This gear sits on the servo motor that turns a palletizing robot on its foot. Measure down from the motor's flange.

- Motor shaft: 22 mm across, shoulder at 7.8 mm, end at 55 mm, with a 6 × 6 × 32 key and an M6 thread in its end.
- An end washer, 30 mm across, must clamp the gear and not the shaft.
- Mating wheel: 107 teeth, module 1.5, 20° pressure angle, on a centre distance of 102 mm. Its teeth lie between 35 and 49 mm.
- Motor and gear are lowered together into a pocket 52 mm across.
- Torque: 6 N m continuous, 18 N m peak, reversing; up to 3,500 rpm in grease.
- Backlash must be small, as it shows at the tool.

We need 300 a year.

A centre distance of 102 mm at module 1.5 means 136 teeth in all, so this gear has 29. Its tip circle is 46.5 mm and passes the 52 mm pocket.

At 18 N m the teeth carry 18 / 0.02175 = 830 N. Over the wheel's 14 mm, with a form factor of 0.35, the root sees about 113 MPa. Wear from reversing at speed decides the material: 16MnCr5, turned, broached and hobbed, then case hardened. The bore is ground afterwards, to correct the distortion where the gear locates. The teeth are cut 0.08 mm thin for backlash.

The toothed part is 22 mm long and covers the wheel with 1.5 mm to spare above and 6.5 below. Above it, a 34 mm hub reaches the shaft's shoulder. The hub is smaller than the 39.75 mm root circle, so the hob runs out freely. At 47.7 mm overall, the gear stands 0.5 mm past the shaft's end, and the washer clamps it.

The model, in CadQuery:

```python
"""Pinion. Its lower end is on z = 0, 55.5 mm below the motor's flange; Z runs up toward the motor."""

import math
import cadquery as cq

LEAD = 0.5  # lead-in chamfer

# the motor that carries this gear: (size, length)
PILOT = (110, 5)
SHAFT = (22, 55)
KEY = (6, 32)
SHOULDER = -PILOT[1] - 2.8  # z of the shoulder on the shaft

GEAR_MODULE = 1.5
PINION_TEETH = 29
BACKLASH = 0.08
PINION_FACE, PINION_HUB = 22, 34
PRESSURE_ANGLE = 20
PINION_L = SHAFT[1] + SHOULDER + 0.5
KEY_DEPTH = 2.8  # DIN 6885: in the hub
KEY_PLAY = 0.03


def polar(radius, angle):
    return radius * math.cos(math.radians(angle)), radius * math.sin(math.radians(angle))


def tip_radius(teeth):
    return GEAR_MODULE * (teeth + 2) / 2


def tooth_gaps(teeth, height):
    """The gaps between involute teeth; a tooth points along +X."""
    pitch, pressure = GEAR_MODULE * teeth / 2, math.radians(PRESSURE_ANGLE)
    base, flank = pitch * math.cos(pressure), []
    for r in (pitch + k * GEAR_MODULE for k in (-1.25, -0.8, -0.4, 0, 0.6, 1.2)):
        roll = math.acos(min(base / r, 1))
        flank.append((r, math.degrees((math.pi * GEAR_MODULE / 2 + BACKLASH) / (2 * pitch) - math.tan(pressure) + pressure + math.tan(roll) - roll)))
    left = [polar(r, a) for r, a in flank]
    right = [polar(r, -a) for r, a in reversed(flank)]
    gap = (
        cq.Workplane("XY")
        .moveTo(*left[0])
        .spline(left[1:], includeCurrent=True)
        .lineTo(*right[0])
        .spline(right[1:], includeCurrent=True)
        .close()
        .extrude(height)
        .val()
    )
    return cq.Workplane("XY").polarArray(0, 180 / teeth, 360, teeth).eachpoint(lambda loc: gap.moved(loc))


# toothed rim, hub and bore
pinion = (
    cq.Workplane("XY")
    .circle(tip_radius(PINION_TEETH))
    .extrude(PINION_FACE)
    .edges("<Z")
    .chamfer(1)
    .edges(">Z")
    .chamfer(LEAD)
    .faces(">Z")
    .workplane()
    .circle(PINION_HUB / 2)
    .extrude(PINION_L - PINION_FACE)
    .edges(">Z")
    .chamfer(LEAD)
    .faces(">Z")
    .workplane()
    .hole(SHAFT[0])
    .edges(cq.selectors.RadiusNthSelector(0))
    .chamfer(LEAD)
)

pinion = pinion.cut(tooth_gaps(PINION_TEETH, PINION_FACE))

# keyway: its reach is measured from the axis
width, reach = KEY[0] + KEY_PLAY, SHAFT[0] / 2 + KEY_DEPTH
pinion = pinion.cut(cq.Workplane("XY").box(reach, width, PINION_L, centered=(False, True, False)))

result = pinion
```
